- Holds up the sheet floor of a kitchen cupboard between the front and rear tubes of its base frame.
- Datum: top of the tubes, midway between them; y runs front to rear.
- Tubes: 30 mm wide, covering y = ±275 to ±305, top at z = 0.
- Floor: underside at z = 56, of 1 mm sheet.
- Folded edges of other panels lie on the tubes, in front of y = -292 and behind y = 292.
- Load: 200 N spread along the rib, its share of 80 kg on the floor.
- It is joined to the floor first, upside down on the bench; the pair is then set on the frame.
- Hidden, but damp at times.
- Three in each cupboard, 1200 a year.

A light load over a 550 mm gap, at a height fixed at 56 mm, suits a folded section better than a tube. The rib is a Z of 1 mm 430 stainless, laser cut and folded with two bends.

Its flanges, about 20 mm wide, point opposite ways. The upper one can be spot welded to the floor without the lower one shadowing the electrode. The lower one gives a foot to TIG weld to the tubes.

At 580 mm long it rests 15 mm on each tube and stays clear of the folded edges there. With the floor keeping it from twisting, I is about 45,000 mm⁴. Sag is 5 x 200 x 550³ / (384 x 200,000 x 45,000) = 0.05 mm, so thicker sheet would gain nothing.

The model, in OpenSCAD:

```openscad
// Floor rib.

$fn = 96;

T = 1;
FLANGE = 20;  // joining flanges
SILL = 57;
RIB_L = 580;

top = SILL - T;

// points of an arc about c, from angle a0 to a1
function arc(c, r, a0, a1) =
    let (n = ceil($fn * abs(a1 - a0) / 360))
    [for (i = [0 : n])
        let (a = a0 + (a1 - a0) * i / n)
        c + r * [cos(a), sin(a)]];

// Z section with bends of radius T inside and 2 * T outside
module section() {
    lower = [-T, 2 * T];
    upper = [2 * T, top - 2 * T];

    polygon(concat(
        [[-FLANGE, 0]],
        arc(lower, 2 * T, -90, 0),
        arc(upper, T, 180, 90),
        [[FLANGE + T, top - T], [FLANGE + T, top]],
        arc(upper, 2 * T, 90, 180),
        arc(lower, T, 0, -90),
        [[-FLANGE, T]]
    ));
}

rotate([90, 0, 0])
    linear_extrude(height = RIB_L, center = true)
        section();
```
